Design the main plate of a 45 kg floor marking robot. Datum: middle of the drive axle, x sideways, y rearward. The underside lies 60 mm above the axle.

- Front beam: back face at y −142, M6 at x ±220 and ±280, 14 and 33 above the axle.
- Drive housings below: M6 at x ±264 and ±286, y ±42; 6 mm dowels at x ±275, y ±20.
- Wheels: outside x ±308.
- Stiffening bars below, 20 square: x ±194, M6 at y 105, 270, 370, 470.
- Mast foot: M8 at x ±94, y 93 and 117.
- Caster blocks: M6 at x ±230 and ±260, y 456 and 496.
- Cover: 570 wide, y 132 to 612, rear corners cut off 62 x 62.

An ink cassette 344 wide drops through from y −120 to 56. Cassette supports and latches, ties, brackets, mast dowels, leads and electrical units (M4) have their own hole plans.

A collision pushes the beam back with 4.2 kN, 14 above the axle. Props can be fixed to the bars. 20 a year.

The cassette splits the front of the plate, so it becomes a fork. Each arm runs from x 184 to 300, which leaves 12 mm beside the cassette and 8 mm to the wheel. A 35 mm radius eases the load round the root of each arm.

I use 5 mm 5052, laser-cut and folded, because the arms can then turn down and bolt flat to the beam without brackets. The inner bend radius is 6 mm. The fold can't take the collision alone: 2.1 kN at 48.5 mm is 102 N m on a section 116 x 5 mm, or 211 MPa against a yield of about 190. The flanges must therefore bear on props fixed to the bars.

Clearance holes are cut by the laser. Threads and dowel holes are drilled in a jig, as they need truer walls. Five millimetres gives an M4 thread seven turns, so the electrical units need no nuts. The plate is anodised.

The model, in build123d:

```python
"""Deck. Forked plate: the arms carry the drives and fold down to the beam, the cassette hangs between them.

z = 0 is the plate's underside, 60 above the axle. Sizes named _Z are heights from the floor, which lies 125 below the axle.
"""

import math
from itertools import pairwise
from typing import NamedTuple
from build123d import *

DOWN = (0, 0, -1)
AFT = (0, 1, 0)
SIDES = (1, -1)  # left, right
STANDING = (Align.CENTER, Align.CENTER, Align.MIN)
PITCH = {3: 0.5, 4: 0.7, 5: 0.8, 6: 1, 8: 1.25, 16: 1.5}  # M16 is a fine thread, which the deck doesn't use
CLEAR = {3: 3.4, 4: 4.5, 5: 5.5, 6: 6.6, 8: 9}


class Holes(NamedTuple):
    """Like holes: their mouths, the drill's way, the diameter (a thread's major) and the full depth."""

    at: list
    along: tuple
    d: float
    depth: float
    thread: float = 0  # length tapped
    reamed: bool = False


def grid(xs, ys):
    return [(x, y) for x in xs for y in ys]


def both(*values):
    return [side * v for side in SIDES for v in values]


def from_top(points, z, d, depth, **more):
    return Holes([(x, y, z) for x, y in points], DOWN, d, depth, **more)


def from_front(points, y, d, depth, **more):
    return Holes([(x, y, z) for x, z in points], AFT, d, depth, **more)


LENGTH = 840
DECK_Z, DECK_T = 185, 5
SHEET, BEND_R = 2, 2  # defaults for thinner sheet; the deck has DECK_T and DECK_BEND_R
BEAM_H = 80
BEAM_W = 40
BEAM_Y, BEAM_Z = -162, 165
BEAM_FACE, BEAM_BACK = BEAM_Y - BEAM_W / 2, BEAM_Y + BEAM_W / 2
BUMPER_Z = 139
BUMPER_REACH = 43
NUT_BAR_X = 250
BEAM_BOLT_DX, BEAM_BOLT_Z, BUMPER_LEAD_D = 30, (BUMPER_Z, 158), 8
BEAM_BOLT_X = both(NUT_BAR_X - BEAM_BOLT_DX, NUT_BAR_X + BEAM_BOLT_DX)
COVER_HALF, COVER_FRONT, COVER_REAR = 285, 132, LENGTH + BEAM_FACE - BUMPER_REACH - 3  # the robot's LENGTH runs from the bumper's nose to the heads of the cover's rear screws
COVER_WALL = 2.6
COVER_R = 22
COVER_CORNER = 62
COVER_BRACKET_HOLES = (18, 38)
SOCKET_X = (118, 62)
SOCKET_FACE = 590
SOCKET_MID = sum(SOCKET_X) / 2
WELL_HALF = 184
WELL_REAR = 72
WELL_R = 35  # eases the wheels' load round the roots of the deck's arms
ARM_HALF = 300
ARM_END = 70
ARM_TAPER = 40
DECK_BEND_R = 6
DECK_FOLD = BEAM_BACK + DECK_T + DECK_BEND_R
MEMBER_W = 20
MEMBER_X = WELL_HALF + MEMBER_W / 2
MAST_Y = 105
CROSS_SCREW_X = both(130, 160)
BRIDGE_Y, BRIDGE_SCREW_X = 414, (-100, 0, 100)
RAIL_SCREW_Y = (-100, 50)
MEMBER_SCREW_Y = (MAST_Y, 270, 370, 470)
BRACKET_SCREW_Y = [y for d in COVER_BRACKET_HOLES for y in (COVER_FRONT + COVER_WALL + d, COVER_REAR - COVER_WALL - d)]
GEAR_FACE = 252
MOUNT_T = 46
MOUNT_X, MOUNT_SCREWS, MOUNT_DOWELS = GEAR_FACE + MOUNT_T / 2, grid(both(11), both(42)), grid([0], both(20))
CASTER_X = 245
CASTER_Y = 476
CASTER_BLOCK_SCREWS = grid(both(15), both(20))
FOOT_BOLTS = grid(both(94), both(12))
FOOT_DOWELS = grid(both(74), [0])
GROMMET_HOLE = 25
BATTERY_Y = 275
STRAP_SCREWS = grid(both(45), both(85))
CONTROLLER_X = 243
CONTROLLER_Y = 366
CONTROLLER_SCREWS = grid(both(20), both(54))
CHOPPER_AT = (CONTROLLER_X, 198)
CHOPPER_SCREWS = grid([0], both(39))
MOTOR_GROMMET = (235, 268)
CONNECTOR_AT = (-150, 256)
CONNECTOR_SCREWS = grid([0], (14, 30))
PLATE_Y = 492
PLATE_SCREWS = grid(both(168), both(93))
SOCKET_SCREWS = grid(both(10), [-20])


def moved(points, dx, dy):
    return [(x + dx, y + dy) for x, y in points]


LATCH_AT = grid(both(230), [-85])
STOP_R = 15
STOP_PIN_D = 4
STOP_PINS = [(x, y - math.copysign(STOP_R, x)) for x, y in LATCH_AT]
DECK_SCREWS = [*grid(both(MEMBER_X), MEMBER_SCREW_Y), *grid(CROSS_SCREW_X, [MAST_Y]), *grid(BRIDGE_SCREW_X, [BRIDGE_Y])]
RAIL_SCREWS, BRACKET_SCREWS = grid(both(MEMBER_X), RAIL_SCREW_Y), grid(both(MEMBER_X), BRACKET_SCREW_Y)
DRIVE_SCREWS = [p for x in both(MOUNT_X) for p in moved(MOUNT_SCREWS, x, 0)]
DRIVE_DOWELS = [p for x in both(MOUNT_X) for p in moved(MOUNT_DOWELS, x, 0)]
BLOCK_SCREWS = [p for x in both(CASTER_X) for p in moved(CASTER_BLOCK_SCREWS, x, CASTER_Y)]
DECK_GROMMETS = grid(both(MOTOR_GROMMET[0]), [MOTOR_GROMMET[1]])
DECK_CONTROLLER_TAPS = from_top([p for x in both(CONTROLLER_X) for p in moved(CONTROLLER_SCREWS, x, CONTROLLER_Y)], DECK_T, 4, DECK_T, thread=DECK_T)
DECK_STRAP_TAPS = from_top(moved(STRAP_SCREWS, 0, BATTERY_Y), DECK_T, 4, DECK_T, thread=DECK_T)
DECK_PLATE_TAPS = from_top(moved(PLATE_SCREWS, 0, PLATE_Y), DECK_T, 4, DECK_T, thread=DECK_T)
DECK_SMALL_TAPS = from_top([*moved(CHOPPER_SCREWS, *CHOPPER_AT), *moved(CONNECTOR_SCREWS, *CONNECTOR_AT), *moved(SOCKET_SCREWS, SOCKET_MID, SOCKET_FACE)],
                           DECK_T, 4, DECK_T, thread=DECK_T)
DECK_DRILLED = [DECK_CONTROLLER_TAPS, DECK_STRAP_TAPS, DECK_PLATE_TAPS, DECK_SMALL_TAPS, from_top(LATCH_AT, DECK_T, 6, DECK_T, thread=DECK_T),
                from_top([*DRIVE_DOWELS, *moved(FOOT_DOWELS, 0, MAST_Y)], DECK_T, 6, DECK_T, reamed=True), from_top(STOP_PINS, DECK_T, STOP_PIN_D, DECK_T, reamed=True)]


def drill(*groups):
    """Cuts groups of holes into the piece that is being built."""
    for holes in groups:
        core = holes.d - PITCH[holes.d] if holes.thread else holes.d
        with Locations(*[Plane(p, z_dir=holes.along) for p in holes.at]):
            if holes.depth > holes.thread:
                Cylinder(core / 2, holes.depth, align=STANDING, mode=Mode.SUBTRACT)
            if holes.thread:
                Cylinder(holes.d / 2, holes.thread, align=STANDING, mode=Mode.SUBTRACT)


def outline(corners, plane=Plane.XY):
    """A polygon through corners (u, v) or (u, v, radius)."""
    with BuildSketch(plane) as sketch:
        Polygon(*[c[:2] for c in corners], align=None)
        if sketch.sketch_local.face().normal_at().Z < 0:
            Polygon(*[c[:2] for c in corners[::-1]], align=None, mode=Mode.REPLACE)
        for u, v, r in (c for c in corners if len(c) > 2):
            fillet(sketch.vertices().sort_by_distance((u, v, 0))[0], r)
    return sketch.sketch


def folded(path, plane=Plane.YZ, t=SHEET, r=BEND_R):
    """The section of a folded sheet: one face runs along the path and the metal lies to its left."""
    points = [Vector(*p) for p in path]
    lefts = [Vector(a.Y - b.Y, b.X - a.X).normalized() for a, b in pairwise(points)]
    near, far = [path[0]], [tuple(points[0] + lefts[0] * t)[:2]]
    for point, (a, b) in zip(points[1:], pairwise(lefts)):
        turns_left, across = a.cross(b).Z > 0, point + (a + b) * (t / (1 + a.dot(b)))
        near.append((point.X, point.Y, r + t if turns_left else r))
        far.append((across.X, across.Y, r if turns_left else r + t))
    return outline([*near, path[-1], tuple(points[-1] + lefts[-1] * t)[:2], *far[::-1]], plane)


def deck_outline(front=DECK_FOLD):
    half = [(WELL_HALF, WELL_REAR, WELL_R), (WELL_HALF, front), (ARM_HALF, front), (ARM_HALF, ARM_END, COVER_R),
            (COVER_HALF, ARM_END + ARM_TAPER, COVER_R), (COVER_HALF, COVER_REAR - COVER_CORNER, COVER_R), (COVER_HALF - COVER_CORNER, COVER_REAR, COVER_R)]
    return outline([*half, *[(-c[0], *c[1:]) for c in half[::-1]]])


flange = [(BEAM_BACK, BEAM_Z - BEAM_H / 2 - DECK_Z), (BEAM_BACK, DECK_T), (0, DECK_T)]
with BuildPart() as deck:
    extrude(deck_outline(), DECK_T)
    for x in (WELL_HALF, -ARM_HALF):
        extrude(folded(flange[::-1], Plane.YZ.offset(x), DECK_T, DECK_BEND_R), ARM_HALF - WELL_HALF)
    drill(from_top([*DECK_SCREWS, *RAIL_SCREWS, *BRACKET_SCREWS, *DRIVE_SCREWS, *BLOCK_SCREWS], DECK_T, CLEAR[6], DECK_T),
          from_top(moved(FOOT_BOLTS, 0, MAST_Y), DECK_T, CLEAR[8], DECK_T), from_top(DECK_GROMMETS, DECK_T, GROMMET_HOLE, DECK_T),
          from_front(grid(BEAM_BOLT_X, [z - DECK_Z for z in BEAM_BOLT_Z]), BEAM_BACK, CLEAR[6], DECK_T),
          from_front([(NUT_BAR_X, BUMPER_Z - DECK_Z)], BEAM_BACK, BUMPER_LEAD_D, DECK_T), *DECK_DRILLED)

result = deck.part
```
